Two equal plates, inner faces 40 mm apart, form a spray robot's forearm. It swings between upper-arm plates 54 mm apart, whose M6 clinch nuts, 11 across, stand 4 mm inward at 24 from the elbow axis.

Datum: the elbow axis; x toward the wrist, z up, in mm.

- Elbow hub: 16 spigot, M4 threads at x ±12.5.
- Actuator pin: 12 across, at x −115, in supports bolted with M5 at 18 to each side.
- Wrist: 8 shaft at x 630, in flange bearings outside, M4 at 18.25 to each side; no room for loose nuts inside.
- M4 ties: (38, −18), (126, ±17), (−39, 14), (288, ±9).
- M3 ties: (38, 17), (146, ±14), (433, ±8), (−93, 9), (560, 0), (594, 0).
- At the lowest angle a fixed rod comes within 27.8 of the centre line, at x 56.
- Loads: 52 N m per plate at the elbow if the arm jams; 22 N sideways at the wrist.
- Light, and washed with disinfectant.
- 40 a year.

The jam load at the elbow sets the depth there, and weight argues for less toward the wrist. I cut the plate by laser from 2 mm stainless 304, 798 mm long.

It is 52 mm deep from just behind the elbow to x 130, which passes the fixed rod with 1.8 mm to spare. The weakest section lies at x 38, where two tie holes leave a section modulus of about 700 mm³; 52 N m gives at most 74 MPa there. From x 130 the plate tapers to 30 mm at the wrist.

Four pairs of triangular windows, each with a diagonal between, and one window in the tail take out weight and let spray through.

With 7 mm between this plate's inner face and the upper arm, a 2 mm plate leaves 5 mm for screw heads, but only 1 mm at the upper arm's clinch nuts, so it can't be made thicker there. No screw head passes those nuts. At the wrist the shaft passes an 11 mm hole without touching, and two 5.4 mm holes take M4 clinch nuts. All ties have plain clearance holes, so the plate stays flat and serves on either side.

The part in CadQuery (millimetres):

```python
"""Stick plate."""

import cadquery as cq

SHAFT_D = 12
HUB_SPIGOT = 16
HUB_PITCH = 25
KFL08 = (8, 36.5, 48, 27, 4, 8.5, 12.5, 4.8)
STICK_L = 630
STICK_T = 2
STICK_TAPER = [(-143, 14), (-20, 26), (130, 26), (290, 21), (540, 18), (STICK_L, 15), (655, 5)]
TAIL_X = -115
STICK_WINDOWS = [(42, 80, 52, 10), (165, 85, 54, 9), (328, 78, 40, 8), (457, 78, 40, 7)]  # start, span, leg, half height
TAIL_WINDOW = [(-40, -8), (-40, 6), (-84, 1), (-84, -7)]
STANDOFFS = [(38, -18), (126, 17), (126, -17), (-39, 14), (288, 9), (288, -9)]
STICK_SPACERS = [(38, 17), (146, 14), (146, -14), (433, 8), (-93, 9)]
STICK_BRACE_AT = (433, -8)
SHF12 = (36, 47, 25, 13, 7)  # bolts apart, length, boss, height, flange
SERVO_PLATE_SCREWS = [(560, 0), (594, 0)]
WRIST_SHAFT_D = 8
CLEAR = {3: 3.4, 4: 4.5, 5: 5.5, 6: 6.6, 8: 9}
CLINCH = {3: (4.2, 6.3, 1.5), 4: (5.4, 7.9, 2), 5: (6.4, 8.7, 2), 6: (8.7, 11, 4)}  # hardened clinch nuts for stainless sheet: hole, body, height
SIDES = (1, -1)


def prism(points):
    """A polygon through the full thickness of the plate."""
    return cq.Workplane("XZ", origin=(0, STICK_T / 2, 0)).polyline(points).close().extrude(STICK_T)


def holes(d, points):
    """Round cutters through the full thickness of the plate."""
    return cq.Workplane("XZ", origin=(0, STICK_T / 2, 0)).pushPoints(points).circle(d / 2).extrude(STICK_T)


def pair(centre, pitch, along_y=False):
    """The centres of two holes, pitch apart, on either side of centre."""
    return [(centre[0] + (0 if along_y else side * pitch / 2), centre[1] + (side * pitch / 2 if along_y else 0)) for side in SIDES]


plate = prism([(x, -z) for x, z in STICK_TAPER] + STICK_TAPER[::-1])
plate = plate.edges("|Y").edges("<X or >X").fillet(4)

windows = [TAIL_WINDOW]
for start, span, leg, half in STICK_WINDOWS:
    windows.append([(start, half), (start, 1 - half), (start + leg + 6, half)])
    windows.append([(start + span, -half), (start + span, half - 1), (start + span - leg - 6, -half)])
for window in windows:
    plate = plate.cut(prism(window).edges("|Y").fillet(1))

plate = (
    plate.cut(holes(HUB_SPIGOT + 0.2, [(0, 0)]))
    .cut(holes(SHAFT_D + 0.4, [(TAIL_X, 0)]))
    .cut(holes(WRIST_SHAFT_D + 3, [(STICK_L, 0)]))
    .cut(holes(CLEAR[4], STANDOFFS + pair((0, 0), HUB_PITCH)))
    .cut(holes(CLEAR[3], [*STICK_SPACERS, STICK_BRACE_AT, *SERVO_PLATE_SCREWS]))
    .cut(holes(CLEAR[5], pair((TAIL_X, 0), SHF12[0])))
    .cut(holes(CLINCH[4][0], pair((STICK_L, 0), KFL08[1])))
)

result = plate
```
